- Closes one end of a twin-bore air cylinder and brings in the air. 300 needed a year.
- Datum: the joint face; y from the centre line, z from the body's base. The body's end is 104 x 58.
- Bores: 45 mm at y ±24.5, z 30.5, with a lead-in 2.2 long that opens to 46.6.
- The pistons must stop 5.5 inside the joint face. They touch on a ring of 30 to 39 mm diameter.
- A G1/4 port is wanted on each bore's axis, with at least 9 mm of thread.
- The bore at y -24.5 also feeds a 4 mm passage at y 0, z 44.8; the other bore feeds one at z 16.2. Both passages have O-rings in the body.
- Body threads, M5: y ±46, z 10.5 and 50.5; y 0, z 8.5 and 52.5.
- Load: 3.2 kN outward at 10 bar. A 33 mm stroke should take 0.15 s.

The plate has to seal, stop the pistons and split the air. I mill it from 6061-T6 and anodise it.

Two spigots, 44.85 across and 5.5 long, centre it in the bores and form the stops. They also give the ports their depth: the plate is 8 thick, and the port is 11.3 deep with 9.2 of thread. Its floor is only 2.2 thick, so I mill it flat: a common drill's point would break through. A 3.3 mm throttle in each port's floor slows the stroke; its size is to be confirmed by test.

The O-ring groove starts 2.2 from the joint face, just past the bore's lead-in, so the ring seals on the true diameter.

Each passage is reached by two 3 mm drillings at 45°, one from the spigot's face and one from the joint face. They meet inside the plate, so no hole needs a plug. Six M5 heads lie in counterbores 5 deep and carry about 530 N each.

CAD program (build123d, mm):

```python
"""Ported plate. The brief's y is x here and its z is y; the joint face is z = 0, and z points out of the body."""

from math import radians, tan
from build123d import *

WIDTH = 104
HEIGHT = 58
TOP_CHAMFER, FOOT_CHAMFER = 3.5, 0.5
BORE_Y = 24.5
BORE_Z = 30.5
GROOVE_MOUTH, GROOVE_DEPTH, GROOVE_FLANK = 10.4, 3, 30
PASSAGE_RISE = 14.3
LEAD_IN = 0.3
DRILL_POINT = 140
PLATE_T, PLATE_EDGE = 8, 0.5
SPIGOT_D, SPIGOT_H = 44.85, 5.5  # pilots in the bores and stops of the pistons
RING_GROOVE_D, RING_GROOVE_W, RING_GROOVE_AT = 42.3, 2.3, 2.2  # groove of the 41 x 1.78 O-ring in each spigot, past the lead-in
LINK_D, LINK_DEPTH, LINK_PAST = 3, 5, 0.5  # two drillings at 45 degrees meet in the plate and link a chamber to its passage
PLATE_SCREW_Y, CORNER_SCREW_RISE, MIDDLE_SCREW_RISE = 46, 20, 22  # the blind plate, which closes the body's far end, has the same screws
PLATE_HOLE, PLATE_CBORE_D, PLATE_CBORE_DEPTH = 5.3, 9.5, 5
G14 = dict(d=13.157, pitch=1.337, drill=11.8, thread=9.2, depth=11.3)  # G1/4 to ISO 228-1, as deep as an ISO 16030 port
THROTTLE_D = 3.3  # in each port's floor: it holds a stroke to about 0.14 s and softens the blow on the stops
BORES = [(side * BORE_Y, BORE_Z) for side in (-1, 1)]
PASSAGES = [(0, BORE_Z + way * PASSAGE_RISE) for way in (-1, 1)]
PLATE_SCREWS = [(side * PLATE_SCREW_Y, BORE_Z + way * (CORNER_SCREW_RISE if side else MIDDLE_SCREW_RISE)) for way in (-1, 1) for side in (way, 0, -way)]


def turned(points, axis=Axis.Z):
    """A solid of revolution from its half section in the XZ plane."""
    with BuildPart() as solid:
        with BuildSketch(Plane.XZ):
            Polygon(*points, align=None)
        revolve(axis=axis)
    return solid.part


def tapped_hole(size, point_angle=DRILL_POINT):
    """A blind tapped hole below z = 0: the thread at its major diameter, then the tap drill and its point."""
    r, core = size["d"] / 2, size["drill"] / 2
    point = core * tan(radians(90 - point_angle / 2))
    return turned([(0, 0), (r + LEAD_IN, 0), (r, -LEAD_IN), (r, -size["thread"]), (core, -size["thread"]), (core, -size["depth"]), (0, -size["depth"] - point)])


def body_outline(grooves, stock=0):
    """The section of the housing and the end plates, as (y, z), with stock on top and base."""
    w, flare = WIDTH / 2, GROOVE_DEPTH * tan(radians(GROOVE_FLANK))
    low, high = BORE_Z - GROOVE_MOUTH / 2, BORE_Z + GROOVE_MOUTH / 2
    dovetail = [(w, low), (w - GROOVE_DEPTH, low - flare), (w - GROOVE_DEPTH, high + flare), (w, high)] if grooves else []
    half = [(w - FOOT_CHAMFER - stock, -stock), (w, FOOT_CHAMFER), *dovetail, (w, HEIGHT - TOP_CHAMFER), (w - TOP_CHAMFER - stock, HEIGHT + stock)]
    return half + [(-y, z) for y, z in reversed(half)]


def link_drillings():
    """Mouth, direction and depth of the drillings that lead from each spigot's face, under its O-ring, to a passage."""
    drillings = []
    for bore, passage in zip(BORES, reversed(PASSAGES)):
        outward = (Vector(passage) - Vector(bore)).normalized()
        apex = Vector(*passage, LINK_DEPTH) - outward * LINK_DEPTH
        for run, rise in ((outward, LINK_DEPTH + SPIGOT_H), (-outward, LINK_DEPTH)):
            slope = (run + Vector(0, 0, 1)) * rise
            drillings.append((apex - slope, slope.normalized(), slope.length + LINK_PAST))
    return drillings


def make_blind_plate():
    """Its inner face lies on z = 0, and its spigots point down."""
    r, floor, groove_end = SPIGOT_D / 2, RING_GROOVE_D / 2, RING_GROOVE_AT + RING_GROOVE_W
    spigot = turned([(0, 0), (r, 0), (r, -RING_GROOVE_AT), (floor, -RING_GROOVE_AT), (floor, -groove_end), (r, -groove_end),
                     (r, LEAD_IN - SPIGOT_H), (r - LEAD_IN, -SPIGOT_H), (0, -SPIGOT_H)])
    point = LINK_D / 2 / tan(radians(DRILL_POINT / 2))
    links = [Plane(mouth, z_dir=along) * turned([(0, -LINK_D), (LINK_D / 2, -LINK_D), (LINK_D / 2, depth), (0, depth + point)])
             for mouth, along, depth in link_drillings()]
    with BuildPart() as plate:
        with BuildSketch():
            Polygon(*body_outline(grooves=False), align=None)
        extrude(amount=PLATE_T)
        chamfer(plate.edges().group_by(Axis.Z)[-1], PLATE_EDGE)
        with Locations(*BORES):
            add(spigot)
        with Locations(Plane.XY.offset(PLATE_T)), Locations(*PLATE_SCREWS):
            CounterBoreHole(PLATE_HOLE / 2, PLATE_CBORE_D / 2, PLATE_CBORE_DEPTH)
        # The blind plate is this one without its ports, turned half round, so each port's air crosses to the far end of the other bore
        for link in links:
            add(link, mode=Mode.SUBTRACT)
    return plate.part


blank, port = make_blind_plate(), tapped_hole(G14, point_angle=180)
with BuildPart() as plate:
    add(blank)
    with Locations(Plane.XY.offset(PLATE_T)), Locations(*BORES):
        add(port, mode=Mode.SUBTRACT)
        Hole(THROTTLE_D / 2)

result = plate.part
```
